- Only power source of a small walking toy. Wound tight it should give at least 45 N mm, over at least 5 turns of the key.
- Datum: the winding shaft's axis; y backward, z up.
- Shaft: drum 5.2 across, with a 0.8 slit right through it, open along 8.1 of its length.
- Fixed post for the outer end: 2.8 across, at y = 5, z = −16. The end is put over the post lengthwise.
- Width free between bearing plate and wheel: 8.4.
- Other neighbours: a shaft 2.8 across at y = 5, z = 10.9; flat pillars at y = −11.5 and 15.5.
- A hand may go on turning at the stop with 340 N mm; neither end may let go.
- 10,000 a year.

Width is the cheapest way to torque here, so the strip is 8 mm wide in the 8.4 mm gap. At 0.2 mm thick, with 723 mm of coils, it gives 206,000 × 8 × 0.2³/12/723 × 2π = 9.5 N mm a turn. Five and a half turns make 52 N mm at 980 MPa on average, so I use hardened strip of 1,400 MPa.

The 34 half turns stand at 0.44 mm pitch. The first six are closer, at 0.38 mm, so winding bends the inner coils little more than the rest.

The inner end is a straight 4.3 mm leg through the drum's slit. The outer end wraps the post in a loop of 1.5 mm inside radius and comes back on itself in a 5 mm lap. Two holes of 1.3 mm there take a rivet, because an open hook could be pulled off at the stop. A bending machine forms leg, coils and loop in one run.

The model, in build123d:

```python
"""Mainspring, drawn about the winding shaft's axis: x points backward, y up, and z along the shaft from the bearing plate to the wheel.
ARBOR is the winding shaft and GUIDE the post, or guide rod; both are given as (backward, up) from the toy's own origin."""

from math import asin, atan2, cos, degrees, radians, sin, sqrt
from build123d import *

HOLE_PLAY = 0.1
MODULE = 0.4
PINION_Z = 10
MAIN_Z = 50
CRANK_Z = 40
MIDDLE_Z = 30
SPRING_W = 8
SPRING_T = 0.2
SPRING_BEND_R = 0.8
SPRING_FIRST_R, SPRING_PITCH, SPRING_HALF_TURNS = 3, 0.44, 34
SPRING_INNER_PITCH, SPRING_INNER_HALF_TURNS = 0.38, 6  # closer, so that winding bends the inner coils little more than the rest
SPRING_HOOK = 4.3  # right through the drum
LOOP_R, LOOP_ANGLE, LAP_L, LAP_GAP = 1.5, 30, 5, 0.05
RIVET_D = 1.2
GUIDE_Z = 54.5


def polar(r, angle):
    return Vector(r * cos(radians(angle)), r * sin(radians(angle)))


def bearing(a, b):
    """The direction from a to b, in degrees."""
    return degrees(atan2(b.Y - a.Y, b.X - a.X))


def centres(teeth):
    return MODULE * (teeth + PINION_Z) / 2


ARBOR = Vector(-5, 70.5)
CRANK = Vector(0, ARBOR.Y + sqrt(centres(MAIN_Z) ** 2 - ARBOR.X ** 2))
MIDDLE = CRANK + polar(centres(CRANK_Z), 135)
ESCAPE = MIDDLE + polar(centres(MIDDLE_Z), 22)
PALLET_BEARING = -5
GUIDE = Vector(0, GUIDE_Z)


def course(start, heading, moves, t):
    """The middle line of a bent strip. A move is a straight length, or a bend (angle, inside radius)."""
    at = Vector(start)
    with BuildLine() as line:
        for move in moves:
            if isinstance(move, tuple):
                at = JernArc(at, polar(1, heading), move[1] + t / 2, move[0]) @ 1
                heading += move[0]
            elif move > 0:
                at = PolarLine(at, move, heading) @ 1
    return line.line, at


def band(t, start, heading, *moves):
    """Section of a sheet of thickness t along such a course."""
    line, _ = course(start, heading, moves, t)
    with BuildSketch() as section:
        trace(line.edges(), line_width=t)
    return section.sketch


def meshing(angle, teeth, at, other_teeth, other_at):
    """Where a tooth of the other wheel stands, if one of this wheel stands at `angle`."""
    line = bearing(at, other_at)
    return (line + 180 + 180 / other_teeth - (angle - line) * teeth / other_teeth) % (360 / other_teeth)


ESCAPE_ANGLE = PALLET_BEARING
MIDDLE_ANGLE = meshing(ESCAPE_ANGLE, PINION_Z, ESCAPE, MIDDLE_Z, MIDDLE)
CRANK_ANGLE = meshing(MIDDLE_ANGLE, PINION_Z, MIDDLE, CRANK_Z, CRANK)
ARBOR_ANGLE = meshing(CRANK_ANGLE, PINION_Z, CRANK, MAIN_Z, ARBOR)
LOOP_SLOPE = ((LOOP_R + SPRING_T / 2) * (1 + cos(radians(LOOP_ANGLE))) - (SPRING_BEND_R + SPRING_T / 2) * (1 - cos(radians(LOOP_ANGLE)))
              - SPRING_T - LAP_GAP) / sin(radians(LOOP_ANGLE))
LOOP_MOVES = [(180 + LOOP_ANGLE, LOOP_R), LOOP_SLOPE, (-LOOP_ANGLE, SPRING_BEND_R), LAP_L]
RIVET_GRIP = 2 * SPRING_T + LAP_GAP
SPRING_RADII = [SPRING_FIRST_R + (k * SPRING_PITCH - min(k, SPRING_INNER_HALF_TURNS) * (SPRING_PITCH - SPRING_INNER_PITCH)) / 2
                for k in range(SPRING_HALF_TURNS + 1)]


def mainspring_course():
    """Start, heading and moves about the arbor: the leg through the drum, the coils, the tail, its loop round the guide rod, and the lap."""
    small, leg = SPRING_BEND_R + SPRING_T / 2, -SPRING_T / 2
    lean = degrees(asin((leg + small) / (SPRING_FIRST_R - small)))
    knee = (SPRING_FIRST_R - small) * cos(radians(lean))
    start = Vector(knee - SPRING_HOOK, leg).rotate(Axis.Z, ARBOR_ANGLE)
    moves = [SPRING_HOOK, (90 + lean, SPRING_BEND_R), *[(180, r - SPRING_T / 2) for r in SPRING_RADII[:-1]]]
    last, heading = SPRING_RADII[-1], ARBOR_ANGLE + 90 + lean + 180 * SPRING_HALF_TURNS
    centre, post = course(start, ARBOR_ANGLE, moves, SPRING_T)[1] + polar(last, heading + 90), GUIDE - ARBOR
    slant = asin((last - LOOP_R - SPRING_T / 2) / (post - centre).length)
    moves += [((bearing(centre, post) + degrees(slant) - heading) % 360, last - SPRING_T / 2),
              (post - centre).length * cos(slant), *LOOP_MOVES]
    return start, ARBOR_ANGLE, moves


def rivet_plane():
    """In the middle of the lap, between the two layers of the strip; z points away from the coils."""
    start, heading, moves = mainspring_course()
    at = course(start, heading, [*moves[:-1], LAP_L / 2], SPRING_T)[1]
    heading += sum(move[0] for move in moves if isinstance(move, tuple))
    out = polar(1, heading + 90)
    return Plane(at + out * (SPRING_T + LAP_GAP) / 2 + Vector(0, 0, SPRING_W / 2), x_dir=(0, 0, 1), z_dir=out)


start, heading, moves = mainspring_course()
section, rivet = band(SPRING_T, start, heading, *moves), rivet_plane()
with BuildPart() as spring:
    with BuildSketch():
        add(section)
    extrude(amount=SPRING_W)
    with Locations(rivet.location):
        Cylinder((RIVET_D + HOLE_PLAY) / 2, 2 * RIVET_GRIP, mode=Mode.SUBTRACT)

result = spring.part
```
